To move a whole batch, an empty wafer carrier is turned over onto a full one. Two of these on each carrier line the pair up.

Each is fixed for good in a reamed seat, 3 mm in diameter and 5 mm deep, in the carrier's flat top face. It enters a hole in the other carrier, 4.5 mm in diameter and 5 mm deep, with its edge broken by 0.25 mm. The two top faces must meet and act as the stop. The carriers have to align within 0.5 mm, and are put together by hand, slightly askew.

Bakes reach 550 °C, so adhesive is out. The number required is 600 a year.

The pin is turned from 316L bar as two cylinders. The upper one is 4 mm in diameter, which leaves 0.25 mm all round in the 4.5 mm hole: enough to enter by hand, and half the allowed misalignment. It stands 4.5 mm high, so 0.5 mm stays free at the hole's bottom and the top faces meet first. A 0.8 mm radius on the tip helps it find the hole when the carriers are askew.

The lower cylinder is a 3.03 mm spigot with a straight knurl, pressed into the 3 mm seat with 0.03 mm of interference. It needs no adhesive or thread. At 4 mm long it stops short of the seat's bottom, so the shoulder sits on the top face and sets the height. A 0.25 mm chamfer starts it straight.

The part in build123d (millimetres):

```python
"""Transfer pin."""

from build123d import *

PIN_D = 4
PIN_H = 4.5
PIN_TIP_R = 0.8
SPIGOT_L = 4
SPIGOT_D = 3.03  # press fit with a straight knurl, which holds when hot; drawn plain
EDGE_BREAK = 0.25

with BuildPart() as pin:
    Cylinder(PIN_D / 2, PIN_H, align=(Align.CENTER, Align.CENTER, Align.MIN))
    Cylinder(SPIGOT_D / 2, SPIGOT_L, align=(Align.CENTER, Align.CENTER, Align.MAX))
    fillet(pin.edges().sort_by(Axis.Z)[-1], PIN_TIP_R)
    chamfer(pin.edges().sort_by(Axis.Z)[0], EDGE_BREAK)

result = pin.part
```
